- Works in a pair under a cable chain 56 mm wide, to lift its sliding upper run from the tray floor onto the lower run, 35 mm up. 40 a year.
- Datum: the foot of the ramp, on the tray floor. A wear strip 0.8 mm thick ends there. The lower run's end bracket starts at x = 1,136 mm.
- The chain weighs about 9 N/m with its cables and may be pushed with 120 N. It mustn't buckle upward.
- From x = 640 on, cables up to 11 mm thick pass underneath. A cord grip, 18 mm high and 24 mm long, is centred at x = 930, and the rail can be screwed down through it (M5). Beyond the grip the cables rise to an axis 18 mm up.
- The tray has a 6.6 mm hole at x = 280.
- 15 to 35 °C, no grease.

A pushed chain lifts off if the ramp curves too sharply. I make the ramp one convex arc, 1,000 mm long, with a radius of nearly 15 m. The push then lifts with 120 / 14.6 = 8.2 N/m, less than the chain's own 9 N/m. The foot starts at 0.8 mm, level with the wear strip, and the top runs flat at 35 mm to a bevelled end at 1,100 mm.

Acetal slides dry against the chain. The profile is milled from 15 mm plate, wide enough for an M5 thread in its edge. A laser would taper so thick an edge, and acetal gives off formaldehyde under it and burns with a flame that is hard to see.

The underside rests on the tray up to 640 mm, then steps up to 18 mm for the cables and the cord grip. Past the grip it rises to 26 mm, over the climbing cables. The step's inner corner has a 3 mm radius against cracking.

Two M5 threads, 11.5 mm deep, come from below at 280 and 930 mm. The grip end is the fixed one. Over 10 K the 650 mm between them grows about 0.6 mm more than the steel, which the 6.6 mm hole allows.

CAD program (CadQuery, mm):

```python
"""Ramp rail, drawn lying on its side: x runs along it from its foot, y up from the tray floor, z through its 15 mm thickness."""

import math
import cadquery as cq

PITCH = {3: 0.5, 4: 0.7, 5: 0.8, 6: 1, 8: 1.25, 10: 1.5, 12: 1.75, 16: 2, 25: 1.5}
WEAR_T = 0.8
LINK_H = 34
ANCHOR_H = 18
GRIP_AT = 4910
GRIP_L = 24
GRIP_HALF = 9
WINDOW_AT = 4620
WINDOW_H = 2 * GRIP_HALF
RAMP_AT, RAMP_L, RAMP_T, RAMP_SLOPE_L, RAMP_SCREW_X, RAMP_DECK = 3980, 1100, 15, 1000, 280, 9  # two rails lift the upper run onto the lower
RAMP_H = ANCHOR_H + LINK_H / 2


def pilot(d, depth):
    """Diameter and depth of the drilling before a tap in a blind hole."""
    return math.ceil(round((d - PITCH[d]) * 10, 3)) / 10, depth + 3 * PITCH[d]


def drill(part, spots, d, depth):
    """Cuts blind tapped holes into the part, running up along y from their mouths."""
    for spot in spots:
        for dia, deep in ((d, depth), pilot(d, depth)):
            part = part.cut(cq.Workplane("XZ", origin=spot).circle(dia / 2).extrude(-deep))
    return part


RAMP_HOLES = [(RAMP_SCREW_X, 0, RAMP_T / 2), (GRIP_AT - RAMP_AT, WINDOW_H, RAMP_T / 2)]


def ramp_height(x):
    """The ramp's crest has a radius of 15 m, on which the chain's weight holds down a push of 120 N."""
    return RAMP_H - (RAMP_H - WEAR_T) * (1 - min(x / RAMP_SLOPE_L, 1)) ** 2


window, pad_end, under = WINDOW_AT - RAMP_AT, GRIP_AT - RAMP_AT + 2 * GRIP_L, RAMP_H - RAMP_DECK

rail = (
    cq.Workplane("XY")
    .moveTo(0, 0)
    .lineTo(0, WEAR_T)
    .threePointArc((RAMP_SLOPE_L / 2, ramp_height(RAMP_SLOPE_L / 2)), (RAMP_SLOPE_L, RAMP_H))
    .lineTo(RAMP_L - 15, RAMP_H)
    .lineTo(RAMP_L, RAMP_H - 3)
    .lineTo(RAMP_L, under)
    .lineTo(pad_end + GRIP_L, under)
    .lineTo(pad_end, WINDOW_H)
    .lineTo(window, WINDOW_H)
    .lineTo(window, 0)
    .close()
    .extrude(RAMP_T)
    .edges(cq.selectors.NearestToPointSelector((window, WINDOW_H, RAMP_T / 2)))
    .fillet(3)
)
rail = drill(rail, RAMP_HOLES, 5, 11.5)

result = rail
```
